A die spring, 48 mm outside and 26.2 mm inside, has to stand on top of a tool body, and the whole spring pack must stay put when the tool is lifted, yet pull out by hand. This ring does both.

Datum is the body's top face. The spring's lower end sits 4 mm above it. Below lies a 31.75 mm bore with a 20 degree lead-in 1.6 mm deep, and a shallow groove, 0.2 mm deep, centred 4 mm down. An O-ring of 28 x 2 mm is to snap in there. A plunger's shoulder, 31.7 mm across, stops against the ring 8 mm down, and its 24 mm shank slides through the middle. A cover with a 53 mm bore comes down around the outside.

The spring presses with 4.1 to 6.8 kN; the shoulder pushes back with up to 5.1 kN. The place is oily. Make 300 a year.

It is a plate with a spigot, and every face is round, so one turning job makes it. Pre-hardened 42CrMo4 bar needs no heat treatment afterwards; blackening keeps rust off.

The plate is 51 mm across and 4 mm thick. It carries the full spring and passes the cover with 1 mm a side. The spigot is 31.6 mm across, 0.15 mm under the bore, and 8 mm long, so its end is the plunger's stop. The 24.2 mm bore clears the shank.

The O-ring groove has a root of 28.4 mm and is 2.7 mm wide, 4 mm below the plate. In the bore the 2 mm cord has 1.675 mm of room, a squeeze of 16 %, which eases as it drops into the body's groove. It is a detent, not a seal.

The groove leaves the thinnest wall, 2.1 mm. The shoulder's push there is 5,100 / 173 = 29 MPa.

The part in CadQuery (millimetres):

```python
"""Spring support. Lies on the body's top face; its O-ring snaps into the body's bore and keeps the spring pack there"""

import cadquery as cq

CHAMFER = 0.5
SUPPORT_D, SUPPORT_T, SUPPORT_BORE, SPIGOT_D, SPIGOT_L = 51, 4, 24.2, 31.6, 8
ORING_ROOT = 28.4
ORING_GROOVE_W = 2.7
ORING_DOWN = 4

groove = (
    cq.Workplane("XZ")
    .moveTo(SPIGOT_D / 2, -ORING_DOWN)
    .rect(SPIGOT_D - ORING_ROOT, ORING_GROOVE_W)
    .revolve(360, (0, 0, 0), (0, 1, 0))
)

support = (
    cq.Workplane("XY")
    .circle(SUPPORT_D / 2)
    .extrude(SUPPORT_T)
    .faces("<Z").edges().chamfer(CHAMFER)
    .faces("<Z").workplane()
    .circle(SPIGOT_D / 2)
    .extrude(SPIGOT_L)
    .faces("<Z").workplane()
    .hole(SUPPORT_BORE)
    .faces("<Z or >Z").edges().chamfer(CHAMFER)
    .cut(groove)
)

result = support
```
